A folding propeller has two blades, each swinging on a 6 mm hardened shoulder screw held in the hub. Held at one end only, those screws would bend. Your part holds their free ends.

With the shaft as datum, the screws stand at x = ±21. Their shoulders are 5.97 mm in diameter and end 3.1 mm beyond the face you sit on. That face is the hub's pillar, 17 mm along x and 28 mm along y, with two 3.4 mm through holes at y = ±9.5 and threads in the motor behind. A wave washer, 12 mm outside, presses against your part round each shoulder.

At 4,700 rpm each blade pulls outward with 1.5 kN; count on half of it. Balance matters, and so does play at the shoulders. It flies in rain and spray. 400 a year.

Half of 1.5 kN is 750 N, pulling the two shoulders apart. A flat plate straight between them takes this in plain tension, so it can be sheet: 7075-T6, 3 mm thick, which just fills the 3.1 mm of shoulder.

Round each hole the plate is 16 mm wide. That leaves 10 x 3 mm of metal beside the hole, or 25 MPa, and 750 / (6 x 3) = 42 MPa of bearing pressure. The 16 mm also gives the 12 mm washer a full seat.

Two short ears reach out to the M3 screws on the pillar, with 3.4 mm holes. The outline is symmetrical both ways, so the plate adds no unbalance.

Laser cutting gives the outline, but its holes aren't true enough for a close fit on the shoulders. All four are therefore drilled in one jig, and the two at x = ±21 reamed to 6 mm. Anodising protects it from the wet.

The part in CadQuery (millimetres):

```python
"""Tie plate. Screwed on the hub's pillar; takes half of the blades' pull."""

import cadquery as cq

PIVOT_X = 21
HUB_W = 16
HUB_SCREW_Y = 9.5
TIE_T = 3
SHOULDER_D = 6

plate = (
    cq.Workplane("XY")
    .slot2D(2 * PIVOT_X + HUB_W, HUB_W)
    .extrude(TIE_T)
    .union(cq.Workplane("XY").slot2D(2 * HUB_SCREW_Y + 10, 10, 90).extrude(TIE_T))
)
plate = (
    plate.edges("|Z")
    .edges(cq.selectors.BoxSelector((-6, -HUB_W / 2 - 0.1, -1), (6, HUB_W / 2 + 0.1, TIE_T + 1)))
    .fillet(1)
)
plate = (
    plate.faces(">Z")
    .workplane(origin=(0, 0, TIE_T))
    .pushPoints([(-PIVOT_X, 0), (PIVOT_X, 0)])
    .hole(SHOULDER_D)
    .faces(">Z")
    .workplane(origin=(0, 0, TIE_T))
    .pushPoints([(0, -HUB_SCREW_Y), (0, HUB_SCREW_Y)])
    .hole(2 * 1.7)
)

result = plate
```
